Before a source plate leaves our liquid handler, a suction bar must strip the water off its underside. The plate moves over the bar, which stands still.

The bar is carried by the rear face of an air slide's table, which is 24 mm wide and has two M3 threads 15 mm apart. Heights are from these threads, with the slide down. The table reaches from -40 to 6 mm and lifts 15 mm. The stage's underside is at 32 mm and the wells' floor at 47 mm. Once lifted, stay 1 mm below that floor.

The plate's seat has an opening of 123 mm across by 81 mm along the travel. The wells cover 107.2 x 71.2 mm. A drip tray begins 19 mm behind the table's face.

Vacuum comes from below through an M6 push-in fitting, 10 mm across. The bar meets purified water and 70% ethanol. Quantity: 200 a year.

I mill the bar from acetal, which stands water and ethanol and is soft if it ever touches a plate. It measures 110 x 12 x 39 mm.

The top edge is 31 mm above the threads. Lowered, it clears the stage by 1 mm; lifted, it stands 1 mm under the wells.

The thickness decides how far the plate can be swept. In the 81 mm opening, a 12 mm bar leaves 69 mm of travel at most, and with the slot's 3.2 mm that covers 72.2 mm, just over the wells' 71.2 mm. At 14 mm it would fall short. Even now, clearance at both ends leaves about 1 mm of the outer rows unswept. The 12 mm also keeps the fitting 1 mm off the table.

The slot is 106 mm long, so 0.6 mm of the outer wells lies beyond it at each end. It is 7 mm deep: 3.2 x 7 = 22 mm² carries half the air each way to a 5 mm bore of 20 mm². Whether the ends and the outer rows dry as well as the middle has to be tested.

The part in FreeCAD (millimetres):

```python
"""Dryer bar, with the slide down and z upward.

The table's threads are at z = 230, so take 230 off z for the brief's heights.
The table's rear face is at y = 52, and x = 0 is midway between the threads.
"""

import FreeCAD as App
import Part
from FreeCAD import Vector

Y, Z = Vector(0, 1, 0), Vector(0, 0, 1)
CLEAR = {3: 3.4, 4: 4.5, 5: 5.5, 8: 9}


def pm(half, middle=0):
    return middle - half, middle + half


def grid(us, vs):
    return [(u, v) for u in us for v in vs]


DRYER_SCREWS = grid(pm(7.5), [230])
DRYER_Y = (52, 64)
DRYER_Z = (222, 261)


def slot(length, width, depth, middle, top):
    """Slot along x, cut down from the top."""
    r = width / 2
    x0, x1 = pm(length / 2 - r)
    y0, y1 = pm(r, middle)
    edges = [
        Part.LineSegment(Vector(x0, y0, top), Vector(x1, y0, top)).toShape(),
        Part.Arc(Vector(x1, y0, top), Vector(x1 + r, middle, top), Vector(x1, y1, top)).toShape(),
        Part.LineSegment(Vector(x1, y1, top), Vector(x0, y1, top)).toShape(),
        Part.Arc(Vector(x0, y1, top), Vector(x0 - r, middle, top), Vector(x0, y0, top)).toShape(),
    ]
    return Part.Face(Part.Wire(edges)).extrude(Vector(0, 0, -depth))


def make_dryer_bar():
    middle = sum(DRYER_Y) / 2
    width = DRYER_Y[1] - DRYER_Y[0]
    height = DRYER_Z[1] - DRYER_Z[0]
    bar = Part.makeBox(110, width, height, Vector(-55, DRYER_Y[0], DRYER_Z[0]))
    bar = bar.cut(slot(106, 3.2, 7, middle, DRYER_Z[1]))
    bar = bar.cut(Part.makeCylinder(5 / 2, height + 2, Vector(0, middle, DRYER_Z[0] - 1), Z))
    bar = bar.cut(Part.makeCylinder(6 / 2, 8 + 1, Vector(0, middle, DRYER_Z[0] - 1), Z))
    for x, z in DRYER_SCREWS:
        bar = bar.cut(Part.makeCylinder(CLEAR[3] / 2, width + 2, Vector(x, DRYER_Y[0] - 1, z), Y))
    return bar.removeSplitter()


result = make_dryer_bar()
Part.show(result)
```
